- Job: hold the two skins of a hollow drone arm apart where the arm joins the hub, and give the canopy and the motor leads something to fasten to.
- Datum: the hub's centre, measured outward along the arm.
- Skins: 1.2 mm aluminium, 15.6 mm apart inside, bonded to this part with 0.05 mm of adhesive on each side.
- Lower skin: a slot 9 mm long and 6.2 mm wide at 78 mm, and a 3.4 mm hole for an M3 screw from below at 124 mm.
- Upper skin: a 3.4 mm hole for the canopy's M3 screw from above at 152 mm. A hatch leaves the space inside 79 mm open from above.
- Three motor leads in braid run beside the part and must be tied to it within reach of the hatch.
- Load: 24.5 N of rotor thrust at 395 mm.
- Outdoor use; 800 a year.

The part works as a web between two skins, so a flat plate on edge is enough. I cut it by laser from 6 mm 6061-T6 with 0.5 mm to spare on the two long edges, mill these to height on both sides of the tab, then drill and tap it. The laser alone holds only about 0.1 mm, as much as both glue lines together. Aluminium matches the skins and takes the same adhesive.

It is 15.5 mm high, which leaves the two glue lines, and runs from 68 to 162 mm. At its outer end the thrust bends the arm with 24.5 N x 233 mm = 5.7 N m. The inner end reaches 11 mm into the hatch, where a 7 mm eye takes the cable tie.

A 6 mm tab drops into the skin's slot and sets the angle. The slot is longer than the tab, so the screw alone fixes the distance from the hub.

Two slots 7 mm high save weight and leave 4.25 mm above and below. They stop 4.5 mm short of the M3 threads. Both threads are blind, with 8 mm of full thread.

CAD program (build123d, mm):

```python
"""Root rib."""

from build123d import *

M3 = 3
BOND = 0.05
DRILL_POINT = 0.6
SKIN = 1.2
ARM_H = 18
CORE_Z = SKIN + BOND
CORE_H = ARM_H - 2 * CORE_Z
SPIGOT_H = 1.1
RIB_R0, RIB_R1, RIB_W = 68, 162, 6
RIB_SCREW_R, CANOPY_SCREW_R, TIE_R = 124, 152, 76
RIB_WINDOWS, RIB_EYE = ((101, 34), (138, 16)), 7  # middle and length; their height, and the eye for a cable tie
RIB_TAB = (78, 6)
TAP_DEPTH, DRILL_DEPTH = 8, 10.5
CUT = Mode.SUBTRACT


def turned(*profile, mode=Mode.ADD, plane=Plane.XY):
    """Revolves (radius, height) points about the plane's normal."""
    with BuildSketch(Plane(plane.origin, plane.x_dir, -plane.y_dir), mode=Mode.PRIVATE) as section:
        Polygon(*profile, align=None)
    revolve(section.sketch, Axis(plane.origin, plane.z_dir), mode=mode)


def tapped(at, out):
    """A blind M3 hole with the tap drill's run-out."""
    turned((0, 0), (M3 / 2, 0), (M3 / 2, -TAP_DEPTH), (1.25, -TAP_DEPTH), (1.25, -DRILL_DEPTH), (0, -DRILL_DEPTH - 1.25 * DRILL_POINT), mode=CUT, plane=Plane(at, z_dir=out))


def rib_side():
    with BuildSketch(mode=Mode.PRIVATE) as side:
        with Locations(((RIB_R0 + RIB_R1) / 2, CORE_H / 2)):
            Rectangle(RIB_R1 - RIB_R0, CORE_H)
        fillet(side.vertices().group_by(Axis.X)[0], 3)
        with Locations((RIB_TAB[0], 0)):
            Rectangle(RIB_TAB[1], 2 * SPIGOT_H)
        for r, length in RIB_WINDOWS:
            with Locations((r, CORE_H / 2)):
                SlotOverall(length, RIB_EYE, mode=CUT)
        with Locations((TIE_R, CORE_H / 2)):
            Circle(RIB_EYE / 2, mode=CUT)
    return side.sketch


with BuildPart() as rib:
    extrude(Plane.XZ * rib_side(), RIB_W / 2, both=True)
    tapped((RIB_SCREW_R, 0, 0), (0, 0, -1))
    tapped((CANOPY_SCREW_R, 0, CORE_H), (0, 0, 1))

result = rib.part
```
